A bent steel plate, 3 mm thick, carries one side of a conveyor's incline and has to swivel on the end of a cross bar. Design the pivot that is fixed to the plate and turns in the bar. The bar's bearing has a 16 mm bore, 30 mm long, and the plate's near face stands 2 mm off its mouth. The plate has a 12.2 mm hole on the bearing's axis.

An M6 set screw with a 3 mm nylon tip, which stands 1.6 mm out of its steel end, enters the bearing from the side, 15 mm from the mouth. It must be able to brake the pivot and stop it from coming out. The load is 410 N across the axis, acting 8 mm inside the mouth. Nothing may stand proud of the plate's far face. 600 are needed each year.

The pin is turned in one piece from S355 round bar, which is strong and welds well.

A 12 mm spigot, 3 mm long past the collar, fits the plate's 12.2 mm hole and ends flush with the far face. It centres the pin, and the weld round its end is dressed flat. A collar of 22 x 2 mm sets the gap between plate and bearing.

The shank is 15.9 mm across and 30 mm long, with a chamfered end. At mid length it has a groove 6.6 mm wide, turned down to 8 mm diameter. The nylon tip rubs on the groove's floor as a brake, while the screw's steel end stands between the groove's walls and keeps the pin in.

The groove is the weakest section. Even if it took the full moment of 410 × 8 = 3,280 N mm, its 50 mm³ would see 65 MPa.

The part in build123d (millimetres):

```python
"""Head pin."""

from build123d import *

LEAD_IN = 1
PLATE_T = 3
BUSH_L = 30
COLLAR_D, COLLAR_L, PIN_D = 22, 2, 15.9
SPIGOT_D = 12
GROOVE_D, GROOVE_W = 8, 6.6
UP = (Align.CENTER, Align.CENTER, Align.MIN)
DOWN = (Align.CENTER, Align.CENTER, Align.MAX)

with BuildPart() as pin:
    Cylinder(SPIGOT_D / 2, COLLAR_L + PLATE_T, align=DOWN)
    Cylinder(COLLAR_D / 2, COLLAR_L, align=DOWN)
    Cylinder(PIN_D / 2, BUSH_L, align=UP)
    chamfer(pin.edges().sort_by(Axis.Z)[-1], LEAD_IN)
    with BuildSketch(Plane.XY.offset(BUSH_L / 2)):  # groove for the set screw
        Circle(PIN_D)
        Circle(GROOVE_D / 2, mode=Mode.SUBTRACT)
    extrude(amount=GROOVE_W / 2, both=True, mode=Mode.SUBTRACT)

result = pin.part
```
